When the mower meets a tree or wall, its bumper must yield, tell the controller and then stop hard. The mower weighs 15.8 kg and arrives at 0.52 m/s.

Datum: x right from the middle, y forward from the drive axle, z above ground. The bumper hangs on three rubber links. Their eyes are 8.2 bore, 14 across and 20 tall, from z 121 to 141, at (±164,427) and (0,450). Each link runs rearward to the chassis and is held by a 4.2 tapping screw and washer from below.

Two sensors in the chassis lie at (±30,400,130). Each wants a magnet, 15 across and 5 thick, standing upright with its face 20 mm away at rest and 13 mm when pushed in. The chassis' front face there is at y 410. Cover the front over at least x ±185; the mower may reach y 480. It is used outdoors in sun and frost. Make 4,000 a year.

The sensors ask for 7 mm of travel, so that is also where the bumper should stop. Two noses, 22 mm wide, reach back to y 417, 7 mm from the chassis. They carry the magnets and act as the hard stops for a blow that lands between them. One further out tips the bumper about the nearer nose, and its end goes back some 20 mm, until the rear wall, at y 414 there, meets the chassis' lug over the side link, at y 394.

The blow holds 0.5 x 15.8 x 0.52² = 2.1 J. To spend it within the 7 mm, the links would have to push back with 300 N on average. They are soft and fold under far less, so most of it is left for the hard stop. If shell and chassis give 2 mm there, like a spring, the force rises from nothing to 2 x 2.1 / 0.002 = 2,100 N.

A plain 3 mm shell wouldn't bear that. The noses end at z 140, so the push would bend the front wall about the roof, 15 mm higher. Some 50 mm of wall would share it: 2,100 x 15 / (50 x 3² / 6) = 420 MPa, and ASA yields at about 45. So upright ribs run from the front wall back to the rear wall and the noses, and from the roof down to z 120, clear of the links. They are 2.1 mm thick at the roof and 1.5 at the foot. Two of them stand in line with the side walls of each nose: even if one nose takes the whole blow, they see 2,100 / (2 x 1.65 x 20) = 32 MPa over its height.

The middle link is in the way of a straight rib, so one slants past each side of it to the nearer nose. A blow in the middle puts 1,050 / cos 30° / (1.65 x 20) = 37 MPa on each.

A trunk can also hit between two ribs. They stand 19 mm apart and leave 17 mm of wall free. At 3 mm it would see 74 MPa, so the front wall is 4.5 mm thick: 2,100 x 17 / 8 / (40 x 4.5² / 6) = 33 MPa. Round the side links the ribs are 24.5 mm apart, which would make 44 MPa under the full blow, but a blow out there also turns the mower and is weaker. A short rib above each side link backs the rear wall where it meets the lug.

The ribs stiffen the shell, and the 2 mm of give is an estimate. Below some 1.7 mm the slanting ribs would yield. And a post right in front of one rib of a nose loads mostly that rib: alone it would see 2,100 / (1.65 x 20) = 64 MPa, and how much of this the front wall passes on to the next ribs is open. So the first mouldings should be driven against a post, in the middle and in line with such a rib, and searched for white creases.

The body is a bowed ASA shell, 384 mm wide, 40 mm high and 3 mm thick, 4.5 in front, open below. It is coloured through, so scrapes don't show a second colour, and it needs no paint against the sun.

Three posts of about 8 mm, with a shoulder at z 141, hang from the roof into the links' eyes. Notches in the rear wall let the links pass. Each magnet stands in a slot that is open below. The ribs taper downward. So all of it draws downward, and a two-plate mould will do. It is gated at the foot of the front wall, so that this thicker part packs. Two small round posts near the ends reach down to z 110.

CAD program (CadQuery, mm):

```python
"""Bumper."""

import math
import cadquery as cq

WALL = 3
DRAFT = 1.5
PILOT = 3.3
BUMPER = [(192, 409, 6), (192, 436, 8), (0, 479, 600), (-192, 436, 8), (-192, 409, 6), (-40, 439, 200), (40, 439, 200)]
BUMPER_FOOT, BUMPER_TOP = 117, 157
LINK_X, LINK_Z, LINK_H = 164, 121, 20
SIDE_LINK, MID_LINK = (386, 427), (423, 450)  # y of the posts on chassis and bumper
LINK_POST_D, LINK_EYE_D = 8.4, 14
NUB, NUB_D, NUB_Z = (180, 424), 7, 110
BUMP_X, BUMP_Z, BUMP_NOSE_Y, BUMP_NOSE_W = 30, 130, 417, 22  # two low noses carry magnets up to the chassis, on which they stop after 7 mm
BUMP_MAGNET_D = 15
BUMP_MAGNET_T = 5
FRONT_T = 4.5  # the front wall bears a trunk between two ribs
RIB_T, RIB_FOOT = 2.1, 120  # thickness at the roof


def tan(degrees):
    return math.tan(math.radians(degrees))


def rect(w, l, r, x=0, y=0):
    return [(x + a * w / 2, y + b * l / 2, r) for a, b in ((1, -1), (1, 1), (-1, 1), (-1, -1))]


def drawn_in(corners, inset):
    """Each corner of an outline that is drawn in by inset: its point and radius, the ways into it and out of it, and its turn."""
    for before, here, after in zip(corners[-1:] + corners[:-1], corners, corners[1:] + corners[:1]):
        p = cq.Vector(*here[:2])
        a, b = (p - cq.Vector(*before[:2])).normalized(), (cq.Vector(*after[:2]) - p).normalized()
        turn, na, nb = math.atan2(a.cross(b).z, a.dot(b)), cq.Vector(-a.y, a.x), cq.Vector(-b.y, b.x)
        yield p + (na + nb) * (inset / (1 + na.dot(nb))), max(here[2] - math.copysign(1, turn) * inset, 0.4), a, b, turn


def outline(corners, inset=0, z=0):
    """A wire at height z through rounded corners, drawn in by inset."""
    arcs = []
    for p, r, a, b, turn in drawn_in(corners, inset):
        run = r * math.tan(abs(turn) / 2)
        centre = p - a * run + cq.Vector(-a.y, a.x) * math.copysign(r, turn)
        arcs.append((p - a * run, centre + (p - centre).normalized() * r, p + b * run))
    path = cq.Workplane("XY", origin=(0, 0, z)).moveTo(arcs[0][0].x, arcs[0][0].y)
    for arc, then in zip(arcs, arcs[1:] + arcs[:1]):
        path = path.threePointArc(arc[1], arc[2]).lineTo(then[0].x, then[0].y)
    return path.close().val()


def drafted(corners, z0, z1, inset=0, draft=DRAFT):
    """An outline extruded from z0 to z1, narrowing by its draft."""
    ends = [outline(corners, inset, z0), outline(corners, inset + abs(z1 - z0) * tan(draft), z1)]
    return cq.Workplane(obj=cq.Solid.makeLoft(ends, True))


def post(x, y, z0, z1, d, draft=0.6):
    """A round boss or cored hole from its root z0 to its end z1, where it is d across."""
    h = abs(z1 - z0)
    return cq.Solid.makeCone(d / 2 + h * tan(draft), d / 2, h, cq.Vector(x, y, z0), cq.Vector(0, 0, z1 - z0))


def pilot(x, y, z0, z1, d=PILOT):
    """A cored hole for a tapping screw, d across at its mouth z0."""
    return post(x, y, z0, z1, d - 2 * abs(z1 - z0) * tan(0.52), 0.52)


LINKS = [(LINK_X, *SIDE_LINK), (-LINK_X, *SIDE_LINK), (0, *MID_LINK)]


def bumper_noses(t):
    top = BUMP_Z + BUMP_MAGNET_D / 2 + WALL
    return [drafted(rect(BUMP_NOSE_W, 32, 3.5, s * BUMP_X, BUMP_NOSE_Y + 16), BUMPER_FOOT - t, top - t, t - t * tan(DRAFT)) for s in (1, -1)]


def bumper_body(t):
    """The bumper as a solid, t inside its skin, and further inside in front, where the wall is thicker."""
    corners = [*BUMPER[:1], *[(x, y - t * (FRONT_T / WALL - 1), r) for x, y, r in BUMPER[1:4]], *BUMPER[4:]]
    body = drafted(corners, BUMPER_FOOT - t, BUMPER_TOP - t, t - t * tan(DRAFT))
    body = body.faces(">Z").edges().fillet(4 - t)
    for nose in bumper_noses(t):
        body = body.union(nose)
    return body


def link_notches():
    return [drafted(rect(LINK_EYE_D + 4, 22, 2, x, y - 8), BUMPER_FOOT - 1, LINK_Z + LINK_H + 1, 0, 3) for x, _, y in LINKS]


def bumper_ribs():
    """Upright ribs from the front wall to the rear wall and the noses; their ends are buried in the walls."""
    pitch = BUMP_NOSE_W - WALL  # from side wall to side wall of a nose
    places = [(BUMP_X - pitch / 2 + pitch * k, RIB_FOOT) for k in range(8)]
    places += [(NUB[0] - 2, RIB_FOOT), (LINK_X, LINK_Z + LINK_H + 2)]  # the last stays above the side link
    ribs = [drafted(rect(RIB_T, 70, 0.5, s * x, 440), BUMPER_TOP - 1, foot, 0, 0.5) for s in (1, -1) for x, foot in places]
    ribs += [
        drafted(rect(RIB_T, 36, 0.5), BUMPER_TOP - 1, RIB_FOOT, 0, 0.5)
        .rotate((0, 0, 0), (0, 0, 1), s * 30)
        .translate((s * 15, 450, 0))
        for s in (1, -1)
    ]  # past the middle link to the noses
    within = drafted(BUMPER, BUMPER_FOOT, BUMPER_TOP - WALL / 2, WALL / 2)
    return [rib.intersect(within) for rib in ribs]


seat, under, face, r = LINK_Z + LINK_H, BUMPER_TOP - WALL, BUMP_NOSE_Y + WALL, BUMP_MAGNET_D / 2 + 0.05

bumper = bumper_body(0).cut(bumper_body(WALL))
for notch in link_notches():
    bumper = bumper.cut(notch)
for rib in bumper_ribs():  # before the posts, whose holes pass through some of them
    bumper = bumper.union(rib)

for x, _, y in LINKS:
    bumper = (
        bumper.union(post(x, y, under + 1, seat, LINK_POST_D + 2))
        .union(post(x, y, seat, LINK_Z, LINK_POST_D - 0.3))
        .cut(pilot(x, y, LINK_Z, under))
    )

for s in (1, -1):
    bumper = bumper.union(post(s * NUB[0], NUB[1], under + 1, NUB_Z, NUB_D))
    bumper = bumper.cut(post(s * NUB[0], NUB[1], NUB_Z, under, 3))

for s, nose in zip((1, -1), bumper_noses(WALL / 2)):  # each magnet stands in a slot that is open below
    y = face + BUMP_MAGNET_T / 2
    holder = drafted(rect(BUMP_NOSE_W, BUMP_MAGNET_T + 5, 1, s * BUMP_X, y), BUMPER_TOP, BUMP_Z - r).intersect(nose)
    slot = drafted(rect(2 * r, BUMP_MAGNET_T + 0.1, 0.4, s * BUMP_X, y), BUMP_Z, BUMPER_FOOT, 0, -0.6)
    magnet = cq.Workplane("XZ", origin=(s * BUMP_X, face - 0.05, BUMP_Z)).circle(r).extrude(-(BUMP_MAGNET_T + 0.1))
    bumper = bumper.union(holder).cut(slot).cut(magnet)

result = bumper
```
